A 12 mm cam lock has to be held firmly inside a moulded server cover, although a wrong key may try to twist the whole lock and a forced catch pushes its cam sideways with 100 N, 8 mm behind this part. From the lock's axis, seen from the front, the M12 barrel has flats 10.5 mm apart above and below and two nuts 14 mm across flats, and the cover offers three 5 mm bosses with 2 mm pilot holes at (5.7, 9.4), (5.7, -9.4) and (-5.7, -9.4). Neighbours leave 9.2 mm to the right, 12 mm to the left and 13 mm up and down; 20,000 are needed a year.

Plastic under the nuts would creep and let the lock turn, so this is a flat plate of galvanised steel, 1.21 mm thick, clamped between them. Its hole is 12.1 mm across with flats 10.8 mm apart. The barrel drops in freely, yet its flats stop it after about 3° if someone twists it.

Three 2.9 mm holes pass 2.5 mm screws into the bosses. The outline, 18 x 25.4 mm, leaves 1.85 mm of metal outside each hole, just over one and a half thicknesses, which the punch needs to keep the edge from bulging. It also stays inside the room to the right and above.

With no bends, holes and outline come from one stroke of a compound die. Tumbling takes off the burrs, and 1.5 mm corner radii suit the die.

The part in FreeCAD (millimetres):

```python
"""Lock plate. Carries the lock between its two nuts, and keys it by its flats.
Drawn as seen from the front; x = 0 is the middle of the server cover, so the lock's axis stands at x = LOCK_X, y = 0."""

import FreeCAD as App
import Part
from FreeCAD import Vector

LOCK_X = 176
PLATE_W, PLATE_H, PLATE_T, PLATE_R = 18, 25.4, 1.21, 1.5
PLATE_HOLE_D, PLATE_HOLE_FLATS = 12.1, 10.8  # the lock's panel hole
SCREW_HOLE = 2.9
PLATE_SCREW_X, PLATE_SCREW_Y = 5.7, 9.4  # from the lock's axis
PLATE_SCREWS = [(LOCK_X + i * PLATE_SCREW_X, j * PLATE_SCREW_Y) for i, j in ((1, 1), (1, -1), (-1, -1))]


def flatted(d, flats, depth):
    bar = Part.makeBox(2 * d, flats, depth, Vector(-d, -flats / 2, 0))
    return Part.makeCylinder(d / 2, depth).common(bar)


hole = flatted(PLATE_HOLE_D, PLATE_HOLE_FLATS, PLATE_T).translated(Vector(LOCK_X, 0, 0))
plate = Part.makeBox(PLATE_W, PLATE_H, PLATE_T, Vector(LOCK_X - PLATE_W / 2, -PLATE_H / 2, 0))
upright = [e for e in plate.Edges if abs(e.tangentAt(e.FirstParameter).z) > 0.99]
plate = plate.makeFillet(PLATE_R, upright).cut(hole)
screw_holes = [Part.makeCylinder(SCREW_HOLE / 2, PLATE_T, Vector(x, y, 0)) for x, y in PLATE_SCREWS]

result = plate.cut(screw_holes)
Part.show(result)
```
